On its way up from a spray pump, a round cable 4 mm across crosses the sloping shoulder of the drone's tank. Something has to hold it there, so that it neither flaps in the rotor wash nor chafes. The tank is blow-moulded HDPE with a 2 mm wall and holds crop chemicals, so it mustn't be pierced.

The cable runs straight up the slope. It should be possible to press it in and pull it out by hand when a pump is changed. The load is only the cable's own weight and the shaking in flight. Two per machine, 8,000 a year.

A screw would pierce the wall, and little sticks to HDPE. So the clip is HDPE too and is welded on. Its foot is 12 x 26 mm and 2 mm thick, the same as the tank's wall, so both sides melt alike.

The cable lies in a 4 mm eye, 6 mm long. A 3 mm slot opens it at the top: the cable has to squeeze by a quarter to pass, which a thumb can do and shaking can't. The cheeks beside the eye are about 1.6 mm thick and give a little.

The eye sits 8 mm off the foot's middle, which leaves most of the foot free to press on during welding. The piece is moulded flat, with one pin through the eye.

The model, in build123d:

```python
"""Cable clip."""

import math
from build123d import *

Y = Vector(0, 1, 0)
Z = Vector(0, 0, 1)
DRAFT = 0.6
LEAD_D = 4
TANK_CLIP_EYE = (0, 8, 4.3)


def lean(depth, angle=DRAFT):
    return depth * math.tan(math.radians(angle))


def level(z):
    return Plane.XY.offset(z)


def box(u0, u1, v0, v1):
    return [(u0, v0), (u1, v0), (u1, v1), (u0, v1)]


def centred(w, h, u=0, v=0):
    return box(u - w / 2, u + w / 2, v - h / 2, v + h / 2)


def outline(points, radius=0):
    area = sum(a[0] * b[1] - a[1] * b[0] for a, b in zip(points, [*points[1:], points[0]]))
    with BuildSketch() as sketch:
        Polygon(*(points if area > 0 else points[::-1]), align=None)
        if radius:
            fillet(sketch.vertices(), radius)
    return sketch.face()


def pad(plane, points, depth, radius=0, draft=0, both=False, mode=Mode.ADD):
    """Extrudes an outline with round corners; it narrows away from the plane by the draft."""
    face = plane * (outline(points, radius) if isinstance(points, list) else points)
    ways = (depth, -depth) if both else (depth,)
    halves = [extrude(face if way > 0 else -face, abs(way), taper=draft, mode=Mode.PRIVATE) for way in ways]
    add(halves[0] + halves[1] if both else halves[0], mode=mode)


def pocket(plane, points, depth, radius=0, draft=0, both=False):
    pad(plane, points, depth, radius, draft, both, Mode.SUBTRACT)


def turned(profile, at=(0, 0, 0), way=Z, corners=(), mode=Mode.ADD):
    """Revolves a profile of (radius, height); corners lists (index, radius) of those that are rounded."""
    face = outline(profile)
    for index, radius in corners:
        face = face.fillet_2d(radius, [face.vertices().sort_by_distance((*profile[index], 0))[0]])
    add(Plane(at, z_dir=way) * Solid.revolve(Plane.XZ * face, 360, Axis.Z), mode=mode)


def boss(at, way, d, length, draft=0, mode=Mode.ADD):
    turned([(0, 0), (d / 2, 0), (d / 2 - lean(length, draft), length), (0, length)], at, way, mode=mode)


def hole(at, way, d, depth, draft=0):
    boss(at, way, d, depth, draft, Mode.SUBTRACT)


x, y, z = TANK_CLIP_EYE
with BuildPart() as part:
    pad(level(0), centred(12, 26), 2, 3)
    pad(level(1), centred(LEAD_D + 3.5, 6, x, y), z + 2, draft=2)
    hole((x, y - 4, z), Y, LEAD_D, 8)
    pocket(level(z), centred(LEAD_D - 1, 8, x, y), 4)

result = part.part
```
